A pH robot's rising head needs a cover against splashes and fingers, which lab staff remove to change the electrode; 60 are made a year. From the electrode's axis, with x right, y rearward and z up from the underside of the motor's shelf, it is screwed to M3 threads facing left at (-12, 25, 18) and right at (39.5, 19, 3), and must enclose the electrode's holder (x -11.2, y -14), a 28 mm square motor centred at x 25, y 2, leads that arch up to z 53 at x 13, and a lead screw down to z -84, along which a fixed arm passes from x 14 to 39. Below z -8 the electrode, 16 mm thick, stays open to view in front of the slide's face at y 22; a panel stands behind at y 47, and screw heads hang at z 58 when the head is up.

The cover must come off forward without touching the glass, so it is open at the back and below and is held by one countersunk screw at each side. Powder-printed PA12, dyed black, gives the thin walls, inner pads and arched top in one piece; 60 a year don't pay for a mould.

It is 58 wide, 61 deep and 142 high, with 2 mm walls. The bottom at z -86 hides the screw's end. The top is an arch that peaks at z 56: 1 mm over the leads inside and 2 mm under the screw heads outside.

The lower left is cut out up to z -8, where the electrode shows. A wall at x 10 to 12 closes the cover beside it, between the collar and the passing arm, and keeps drips off the screw. It stops 1 mm before the slide.

Pads inside thicken the walls to 3 and 3.5 mm at the screws and bear on the threaded pieces, so the screws don't bend the walls. A full left pad would have no gap to the leads' printed guide behind the slide, whose side also lies at x -12, from y 28 rearward and up to z 15: a guide that stands out a little would catch the pad or hold it off the slide. So the pad's corner behind y 27.5 and below z 16 is cut back to the 2 mm wall, which gives the guide 1 mm.

The model, in build123d:

```python
"""Head cover."""

from build123d import *

CLEARANCE = {2: 2.4, 2.5: 2.9, 3: 3.4, 4: 4.5, 5: 5.5, 6: 6.6}
SINK = 2.24  # ISO 10642 head, in thread diameters
SHROUD_X, SHROUD_Y, SHROUD_T = (-15, 43), (-17, 44), 2
SHROUD_BOTTOM, SHROUD_EAVES, SHROUD_TOP, SHROUD_NOTCH = -86, 38, 56, (10, -8)
SHELF_X = (10.5, 39.5)
SHELF_T = 6
SLIDE_Y = 22
SLIDE_T = 6
SLIDE_EAR = -12
SHROUD_SEATS = [(SLIDE_EAR, SLIDE_Y + SLIDE_T / 2, 18), (SHELF_X[1], 19, SHELF_T / 2)]  # the cover's two screws
PAD_RELIEF = (27.5, 16)  # behind this y and below this z, the left pad makes room for the leads' guide
UP = (0, 0, 1)
LEFT = (-1, 0, 0)
RIGHT = (1, 0, 0)
AFT = (0, 1, 0)
UNDER = (Align.CENTER, Align.CENTER, Align.MAX)
CUT = Mode.SUBTRACT


def at(point, normal=UP, x=None):
    """A place whose z axis is the normal."""
    return Location(Plane(origin=point, z_dir=normal, x_dir=x or (AFT if normal[0] else RIGHT)))


def mid(span):
    return sum(span) / 2


def brick(x, y, z, mode=Mode.ADD):
    with Locations((mid(x), mid(y), mid(z))):
        Box(x[1] - x[0], y[1] - y[0], z[1] - z[0], mode=mode)


def drill(places, d, depth):
    with Locations(*places):
        Cylinder(d / 2, depth, align=UNDER, mode=CUT)


def countersink(places, m, depth):
    drill(places, CLEARANCE[m], depth)
    with Locations(*places):
        Cone(m / 2, SINK * m / 2, (SINK - 1) * m / 2, align=UNDER, mode=CUT)


SHROUD_SCREWS = [at((x, *seat_at[1:]), way) for x, seat_at, way in zip(SHROUD_X, SHROUD_SEATS, (LEFT, RIGHT))]

(left, right), (front, back), (notch_x, notch_z) = SHROUD_X, SHROUD_Y, SHROUD_NOTCH
rise = SHROUD_TOP - SHROUD_EAVES
arch = ((right - left) ** 2 / 4 + rise ** 2) / (2 * rise)
with BuildPart() as cover:
    with BuildSketch(Plane.XZ.offset(-back)):
        with BuildLine():
            Polyline((left, SHROUD_EAVES), (left, notch_z), (notch_x, notch_z), (notch_x, SHROUD_BOTTOM), (right, SHROUD_BOTTOM), (right, SHROUD_EAVES))
            ThreePointArc((right, SHROUD_EAVES), (mid(SHROUD_X), SHROUD_TOP), (left, SHROUD_EAVES))
        make_face()
    extrude(amount=back - front)
    fillet([e for e in cover.edges().filter_by(Axis.Y) if abs(e.center().Z - SHROUD_EAVES) < 0.1], 6)
    with BuildSketch(Plane.XZ.offset(-back)):  # open at the back and below
        with Locations((mid(SHROUD_X), SHROUD_TOP - arch)):
            Circle(arch - SHROUD_T)
        with Locations((mid(SHROUD_X), SHROUD_TOP - arch)):
            Rectangle(2 * arch, 200, align=(Align.CENTER, Align.MAX))
        with Locations((mid(SHROUD_X), 0)):
            Rectangle(right - left - 2 * SHROUD_T, 400, mode=Mode.INTERSECT)
    extrude(amount=back - front - SHROUD_T, mode=CUT)
    brick((notch_x, notch_x + SHROUD_T), (front, SLIDE_Y - 1), (SHROUD_BOTTOM, notch_z - 1))  # drip wall beside the electrode
    for wall, (x, y, z) in zip(SHROUD_X, SHROUD_SEATS):  # pads that bear on slide and shelf
        brick(sorted((wall, x)), (y - 5, y + 5), (z - 5, z + 5))
    brick((left + SHROUD_T, SLIDE_EAR + 1), (PAD_RELIEF[0], back), (0, PAD_RELIEF[1]), CUT)  # back to the wall, 1 mm from the guide
    countersink(SHROUD_SCREWS, 3, right - SHELF_X[1])

result = cover.part
```
